This gear drives the hollow input sleeve of a 49:1 reducer in a robot's forearm roll axis. Its pinion has module 1, 42 teeth, a 20° pressure angle and a 13 mm face, and runs 48 mm from the sleeve's axis. The sleeve is 36 mm in diameter, with a 6 mm key standing 2.4 mm proud; the gear sits against a collar on it, and the greased room beyond that collar is 62 mm in diameter and 13 mm deep. Expect 4.7 N m at peak and 3,400 rpm. The mesh may have 0.1 mm of play; yearly need, 100.

A centre distance of 48 mm with a 42-tooth pinion leaves 54 teeth. The tip diameter is then 56 mm, 3 mm clear of the room all round. An 11 mm face leaves 2 mm to the floor.

The tooth force is 4.7 / 0.027 = 174 N, which bends the teeth at about 174 / (11 × 0.41) = 39 MPa. Wear matters more than strength, so I use 16MnCr5, hobbed soft and then case-hardened.

Hardening distorts the teeth a little. The reducer divides any play by 49, so I thin each tooth by 0.04 mm and leave the flanks unground.

Only the bore is ground, 0.02 mm under the sleeve, and the gear is shrunk on warm. The keyway leaves nearly 5 mm of steel below the tooth roots.

CAD program (FreeCAD, mm):

```python
"""J4 wheel."""

import FreeCAD as App
import Part
from FreeCAD import Vector
from math import acos, cos, pi, radians, sin, tan

LEAD_IN = 0.5
PRESS = 0.02
SLEEVE = 36
SLEEVE_KEY = 6
MODULE, TEETH, WIDTH = 1, 54, 11
BACKLASH = 0.04
PRESSURE_ANGLE = 20


def tooth_flank(module, teeth, backlash=BACKLASH):
    """(radius, half angle) along an involute flank, from root to tip."""
    pitch_r = module * teeth / 2
    base_r, root_r, tip_r = pitch_r * cos(radians(PRESSURE_ANGLE)), pitch_r - 1.25 * module, pitch_r + module
    involute = lambda r: tan(acos(base_r / r)) - acos(base_r / r)
    half = (pi * module / 2 - backlash) / (2 * pitch_r) + involute(pitch_r)
    return [(r, half - involute(r)) for r in (root_r, (root_r + tip_r) / 2, tip_r)]


def gear_face(module, teeth):
    """The outline of a spur gear, with a tooth on +x."""
    flank, step, edges = tooth_flank(module, teeth), 2 * pi / teeth, []
    polar = lambda r, a: Vector(r * cos(a), r * sin(a), 0)
    for k in range(teeth):
        up = [polar(r, k * step - a) for r, a in flank]
        down = [polar(r, k * step + a) for r, a in reversed(flank)]
        following = polar(flank[0][0], (k + 1) * step - flank[0][1])
        edges += [
            Part.Arc(*up).toShape(),
            Part.makeLine(up[-1], down[0]),
            Part.Arc(*down).toShape(),
            Part.makeLine(down[-1], following),
        ]
    return Part.Face(Part.Wire(edges))


def key_top(d, key):
    """How far a parallel key (DIN 6885) reaches from the shaft's axis."""
    return d / 2 + 0.4 * key


wheel = gear_face(MODULE, TEETH).extrude(Vector(0, 0, WIDTH))

bore_r = (SLEEVE - PRESS) / 2
profile = [
    (0, 0),
    (bore_r + 0.5, 0),
    (bore_r, LEAD_IN),
    (bore_r, WIDTH - LEAD_IN),
    (bore_r + 0.5, WIDTH),
    (0, WIDTH),
    (0, 0),
]
bore = Part.Face(Part.makePolygon([Vector(r, 0, z) for r, z in profile]))
bore = bore.revolve(Vector(0, 0, 0), Vector(0, 0, 1), 360)

keyway = Part.makeBox(key_top(SLEEVE, SLEEVE_KEY) + 0.3, SLEEVE_KEY, WIDTH, Vector(0, -SLEEVE_KEY / 2, 0))

result = wheel.cut(bore).cut(keyway)
Part.show(result)
```
